- The driven bone of a toy robot's leg: a crank swings it about the hip, and it carries the ankle and the leg's shell.
- Datum: heights above the floor, on the bar's centreline.
- Ankle pin: 3 mm, at 25. Hip pin: 4 mm, at 130.
- Crank: its axis is at 159, with a pin 4.4 across on a radius of 2.5. It pushes with up to 24 N.
- ABS shell: two pegs, 2.7 across, at 58 and 110. Their spacing may differ from the bar's by 0.25 either way, plus expansion up to 40 °C. The shell leaves 3.05 for thickness.
- At 143 a screw boss in the torso limits the width to 9.
- Swing 5° each way, 57 times a minute, greased.
- Two per robot: 200,000 a year.

All the hinges lie on one line, so this is a flat moulding, 3 mm thick. Acetal runs on the steel pins without bushes, in bores 0.2 over their size.

The crank pin pushes the bar sideways but also rises and falls by 2.5. It runs in a slot 4.6 wide and 10.2 long, which leaves 0.4 spare at each end.

The bar is widest at the hip, 12 mm, where the crank's moment peaks. At the torso's boss it narrows to 8.6. With a 4 mm window there and the crank pin at the top of its circle, 24 N at 18.5 mm gives about 13.4 MPa in plain bending. But the window is 16 long, so its two sides also bend between its ends, each under 12 N at about 6 mm. At the upper end, where a side is 2.7 wide, that gives about 20 MPa, and the pull along the side adds 8. The peak is thus about 28 MPa, under half of acetal's yield of about 65. The windows follow the centreline, where bending is least, and keep the moulding's sections even.

The upper peg hole is round, 2.84, and locates the shell. Two round holes would jam when the spacing is 0.25 out. The lower one is therefore a slot, 3.64 long but no wider, so the shell can shift along the bar without rocking.

The model, in FreeCAD:

```python
"""Front leg bar."""

import FreeCAD as App
import Part
from FreeCAD import Vector

HIP_Z = 130
ANKLE_Z = 25
LEG_LEVER, LEG_THROW = 29, 2.5
PIN_D = 3
HIP_PIN_D = 4
RUN = 0.2
TORSO_SCREWS = [(-30.8, 218.5), (30.8, 218.5), (-29.4, 143), (29.4, 143), (0, 113)]
BAR_T = 3
BAR_W = 6.4
BAR_PEGS = (58, 110)
PEG_HOLE, PEG_FLOAT = 2.84, 0.4  # the upper peg locates the front bar; the lower one may lie this far up or down in its slot
BAR_WAIST = 8.6  # the front bar narrows where it swings toward the torso's screw boss
CRANK_PIN_D = 4.4


def flipped(points):
    return [(-p[0], *p[1:]) for p in points]


def upright_slot(y, centers, width):
    """A slot along y, centred at y, with its end arcs' centres this far apart."""
    r, z = width / 2, -BAR_T / 2
    low, high = y - centers / 2, y + centers / 2
    wire = Part.Wire([
        Part.LineSegment(Vector(r, low, z), Vector(r, high, z)).toShape(),
        Part.Arc(Vector(r, high, z), Vector(0, high + r, z), Vector(-r, high, z)).toShape(),
        Part.LineSegment(Vector(-r, high, z), Vector(-r, low, z)).toShape(),
        Part.Arc(Vector(-r, low, z), Vector(0, low - r, z), Vector(r, low, z)).toShape(),
    ])
    return Part.Face(wire).extrude(Vector(0, 0, BAR_T))


def disc(y, radius):
    return Part.makeCylinder(radius, BAR_T, Vector(0, y, -BAR_T / 2))


slot = HIP_Z + LEG_LEVER
bar = upright_slot((HIP_Z + ANKLE_Z) / 2, HIP_Z - ANKLE_Z, BAR_W)
edge = [(BAR_W / 2, HIP_Z - 45), (6, HIP_Z), (BAR_WAIST / 2, TORSO_SCREWS[2][1]), (4.7, slot - 10), (4.7, slot)]
outline = edge + flipped(edge)[::-1] + edge[:1]
blade = Part.Face(Part.makePolygon([Vector(x, y, -BAR_T / 2) for x, y in outline])).extrude(Vector(0, 0, BAR_T))
bar = bar.multiFuse([
    blade,
    upright_slot(slot, 2 * LEG_THROW + 0.6, 9.4),
    disc(HIP_Z, HIP_PIN_D),
]).removeSplitter()

holes = [
    upright_slot(slot, 2 * LEG_THROW + 0.6, CRANK_PIN_D + RUN),
    upright_slot(BAR_PEGS[0], 2 * PEG_FLOAT, PEG_HOLE),
    disc(BAR_PEGS[1], PEG_HOLE / 2),
]
for v, long, wide in ((HIP_Z + 13.5, 16, 4), (HIP_Z - 11, 11, 4.4), (HIP_Z - 33, 18, 3)):  # windows along its neutral line
    holes.append(upright_slot(v, long - wide, wide))
holes.append(disc(HIP_Z, (HIP_PIN_D + RUN) / 2))
holes.append(disc(ANKLE_Z, (PIN_D + RUN) / 2))
for hole in holes:
    bar = bar.cut(hole)

result = bar.removeSplitter()
Part.show(result)
```
